A small box on a moving bridge protects cables where they turn off behind their plugs, and needs a cover that comes off for service. Its outline is 133 x 71 mm and its walls are 33 mm high. From the left front corner, M3 screws pass down through the walls at (4, 3.75), (59.5, 3.75), (4, 67.25), (129, 67.25), (129.25, 4) and (129.25, 59.5) mm. The left side has no wall between its corner screws, and the front is open for 62 mm where the cables enter. Someone may lean a hand on it, say 50 N at the middle of either opening. It sees indoor air only. Production is 50 a year.

A flat sheet is enough, since the walls already give the height. I laser-cut it from 2.28 mm 5052 to the box's outline, with 1 mm corner radii, then tumble and anodise it so that hands meet no sharp edge.

The front opening is the longest span, with 70 mm between its nearest screws. If only a 30 mm strip carries the 50 N, it sags 50 x 70³ / (48 x 70,000 x 29.6) = 0.17 mm, at about 34 MPa. No stiffening fold is needed.

Six 3.4 mm holes follow the wall screws. The same long screws hold lid and walls, so taking them out opens the whole box.

The model, in build123d:

```python
"""Box lid. Its left front corner is at x = 2, y = 86, and its underside, which lies on the walls, at z = 0."""

from build123d import *

METRIC = {3: (0.5, 3.4, 6.5, 5.5, 2.5), 4: (0.7, 4.5, 8, 7, 3), 5: (0.8, 5.5, 9.5, 8.5, 4), 6: (1, 6.6, 11, 10, 5), 8: (1.25, 9, 15, 13, 6), 10: (1.5, 11, 18, 16, 8)}
BLOCK_L = 48
BLOCK_Y = 62
ARM_Y = BLOCK_Y + BLOCK_L / 2
SHEET = 2.28
BOX_X = (2, 135)
BOX_Y = (ARM_Y, 157)
BOX_WALL = 7.5
BOX_SCREW_IN = 4
LONG_WALL, SHORT_WALL = BOX_X[1] - BOX_X[0], BOX_Y[1] - BOX_Y[0] - BOX_WALL
CUT = Mode.SUBTRACT
DOWN = (Align.CENTER, Align.CENTER, Align.MAX)
WAYS = {"+x": (1, 0, 0), "-x": (-1, 0, 0), "+y": (0, 1, 0), "-y": (0, -1, 0), "+z": (0, 0, 1), "-z": (0, 0, -1)}


def on(side, level, points):
    """Places on the face that looks toward side, z pointing out of it. A point gives the other two coordinates."""
    k = "xyz".index(side[1])
    return [Plane((*p[:k], level, *p[k:]), WAYS["+y" if k == 0 else "+x"], WAYS[side]).location for p in points]


def block(x, y, z, mode=Mode.ADD, r=0, along="z"):
    """A rectangle extruded between two limits on each axis; r rounds the corners that run along that axis."""
    plane, u, v, w = {"x": (Plane.YZ, y, z, x), "y": (Plane.ZX, z, x, y), "z": (Plane.XY, x, y, z)}[along]
    with BuildSketch(plane.offset(min(w))) as outline:
        with Locations((sum(u) / 2, sum(v) / 2)):
            Rectangle(abs(u[1] - u[0]), abs(v[1] - v[0]))
        if r:
            fillet(outline.vertices(), r)
    extrude(outline.sketch, abs(w[1] - w[0]), plane.z_dir, mode=mode)


def bored(places, d, depth):
    with Locations(*places):
        Cylinder(d / 2, depth, align=DOWN, mode=CUT)


BOX_WALLS = {LONG_WALL: [Pos(sum(BOX_X) / 2, BOX_Y[1] - BOX_WALL / 2)],
             SHORT_WALL: [Pos(BOX_X[0] + SHORT_WALL / 2, BOX_Y[0] + BOX_WALL / 2), Pos(BOX_X[1] - BOX_WALL / 2, BOX_Y[0] + SHORT_WALL / 2) * Rot(0, 0, 90)]}
BOX_SCREWS = [tuple((wall * Pos(s * (length / 2 - BOX_SCREW_IN), 0)).position)[:2] for length, walls in BOX_WALLS.items() for wall in walls for s in (-1, 1)]

with BuildPart() as lid:
    block(BOX_X, BOX_Y, (0, SHEET), r=1)
    bored(on("+z", SHEET, BOX_SCREWS), METRIC[3][1], SHEET)

result = lid.part
```
